- The part links one motor position of a small quadcopter to the propeller guard, which sits further out and lower.
- Datum: the motor's axis at the top face of the frame plate, with X pointing away from the craft's centre.
- At the motor: three M1.4 screws on a 6.6 mm circle, one of them on +X, come from above through this part and the plate into the motor. The 1.5 mm shaft turns and stands 0.8 mm above the plate. On +X the plate ends 5.3 mm from the axis.
- At the guard: two flat seats at X 26.4, Y ±9, 9 mm below the datum. The guard has 2 mm holes there for M1.6 screws from below. Each seat lies in a pocket 3.9 mm high and 3.9 mm wide (4.5 at its mouth), open toward the motor.
- The propeller's blades turn more than 10 mm below the datum.
- Load: 12 N on either seat, from any side or from below.
- Mass matters: the whole craft weighs under 90 g without its battery.
- Yearly need: 4,000.

A push of 12 N from below at X 26.4 bends the pad at its outer screw hole, 23 mm away. With 3.9 x 1.5 mm of net section there, the stress is 12 × 23 / 1.46 = 190 MPa. Plastics are out. Aluminium 7075-T6 bears it with a wide margin and stays light.

It is milled from both sides: the plan is a Y, and back and belly follow one side profile, so two setups reach everything. The 1.5 mm pad has lobes round the three screws and a 2.6 mm window that clears the turning shaft. A single 3.6 mm stem runs out to X 16 and forks into two 2.7 mm branches, which costs less metal than two separate legs. The fork and the inside corners are rounded against cracks.

The tips are 3.3 mm wide to enter the pockets, flat below, and tapped M1.6 for the guard's screws.

The model, in FreeCAD:

```python
"""Strut."""

import math
import FreeCAD as App
import Part
from FreeCAD import Vector

MOTOR_PCD = 6.6
MOTOR_HOLE = 1.5
PAD_T, LOBE_R, NECK_R, SHAFT_WINDOW = 1.5, 2, 2.7, 2.6
STEM_W, BRANCH_W, FORK_X = 3.6, 2.7, 16
TIP_X, TIP_Y, TIP_D, TIP_DROP = 26.4, 9, 3.3, 9
STRUT_BACK = [(-6, PAD_T, 0), (6, PAD_T, 8), (17, -2.1, 40), (30, -7.4, 0)]
STRUT_BELLY = [(-6, 0, 0), (5.8, 0, 6), (16.5, -4.1, 38), (23.7, -7.1, 3.2), (24.8, -TIP_DROP, 0), (30, -TIP_DROP, 0)]
GUARD_THREAD = 1.6


def joined(bends):
    """A face bounded by arcs (start, middle, end) and the straight lines between them."""
    edges = []
    for (start, middle, end), following in zip(bends, bends[1:] + bends[:1]):
        if start.distanceToPoint(end) > 1e-6:
            edges.append(Part.Arc(start, middle, end).toShape())
        if end.distanceToPoint(following[0]) > 1e-6:
            edges.append(Part.LineSegment(end, following[0]).toShape())
    return Part.Face(Part.Wire(edges))


def outline(corners):
    """A closed outline in the XZ plane through corners (x, z, radius)."""
    points = [Vector(x, 0, z) for x, z, _ in corners]
    bends = []
    for i, (_, _, radius) in enumerate(corners):
        corner = points[i]
        back = (points[i - 1] - corner).normalize()
        ahead = (points[(i + 1) % len(points)] - corner).normalize()
        half = back.getAngle(ahead) / 2
        inward = (back + ahead).normalize()
        trim = radius / math.tan(half)
        bends.append((corner + back * trim, corner + inward * (radius / math.sin(half) - radius), corner + ahead * trim))
    return joined(bends)


def belt(rounds):
    """A counterclockwise outline along circles (centre, radius), hollow where the radius is negative."""
    normals = []
    for (a, ra), (b, rb) in zip(rounds, rounds[1:] + rounds[:1]):
        d = b - a
        normals.append(math.atan2(d.y, d.x) - math.acos(round((ra - rb) / d.Length, 12)))
    bends = []
    for i, (centre, radius) in enumerate(rounds):
        start = normals[i - 1]
        turn = (normals[i] - start) % (2 * math.pi)
        if radius < 0:
            turn -= 2 * math.pi
        bends.append(tuple(centre + Vector(math.cos(a), math.sin(a), 0) * radius for a in (start, start + turn / 2, start + turn)))
    return joined(bends)


def apart(a, ra, b, rb):
    """The point ra from a and rb from b, on the left going from a to b."""
    d = b - a
    along = (ra**2 - rb**2 + d.Length**2) / (2 * d.Length)
    aside = math.sqrt(ra**2 - along**2)
    return a + d * (along / d.Length) + Vector(-d.y, d.x, 0) * (aside / d.Length)


def strut_plan():
    spread = math.atan2(TIP_Y, TIP_X - FORK_X)
    along = Vector(math.cos(spread), math.sin(spread), 0)
    across = Vector(-math.sin(spread), math.cos(spread), 0)
    r, fork_r = 1.6, 4  # hollow corners

    hub, hub_r = Vector(0, 0, 0), MOTOR_PCD / 2 - 0.2
    lobe = Vector(math.cos(math.radians(120)), math.sin(math.radians(120)), 0) * (MOTOR_PCD / 2)
    neck = Vector(MOTOR_PCD / 2 - 0.3, 0, 0)
    tip = Vector(TIP_X, TIP_Y, 0)

    branch_off = BRANCH_W / 2 + r
    stem_off = STEM_W / 2 + r
    tip_back = math.sqrt((TIP_D / 2 + r) ** 2 - branch_off**2)
    crotch = Vector(FORK_X + branch_off / math.sin(spread), 0, 0)
    fork_y = STEM_W / 2 + fork_r
    fork_x = FORK_X + (fork_y * math.cos(spread) - BRANCH_W / 2 - fork_r) / math.sin(spread)

    side = [
        (tip - along * tip_back - across * branch_off, -r),
        (tip, TIP_D / 2),
        (tip - along * tip_back + across * branch_off, -r),
        (Vector(fork_x, fork_y, 0), -fork_r),
        (Vector(neck.x + math.sqrt((NECK_R + r) ** 2 - stem_off**2), stem_off, 0), -r),
        (neck, NECK_R),
        (apart(hub, hub_r + r, neck, NECK_R + r), -r),
        (hub, hub_r),
        (apart(lobe, LOBE_R + r, hub, hub_r + r), -r),
        (lobe, LOBE_R),
        (apart(hub, hub_r + r, lobe, LOBE_R + r), -r),
    ]
    other_side = [(Vector(c.x, -c.y, 0), radius) for c, radius in reversed(side)]
    return belt([(crotch, -r)] + side + [(hub, hub_r)] + other_side)


def hole(x, y, radius):
    return Part.makeCylinder(radius, 2 * (TIP_DROP + 2), Vector(x, y, -TIP_DROP - 2))


plan = strut_plan()
plan.translate(Vector(0, 0, -TIP_DROP - 1))
strut = plan.extrude(Vector(0, 0, 2 * (TIP_DROP + 1)))

profile = outline(STRUT_BACK + STRUT_BELLY[::-1])
profile.translate(Vector(0, -2 * TIP_Y, 0))
strut = strut.common(profile.extrude(Vector(0, 4 * TIP_Y, 0)))

holes = [hole(0, 0, SHAFT_WINDOW / 2)]
for k in range(3):
    angle = math.radians(120 * k)
    holes.append(hole(MOTOR_PCD / 2 * math.cos(angle), MOTOR_PCD / 2 * math.sin(angle), MOTOR_HOLE / 2))
for side in (1, -1):
    holes.append(hole(TIP_X, side * TIP_Y, GUARD_THREAD / 2))

result = strut.cut(holes)
Part.show(result)
```
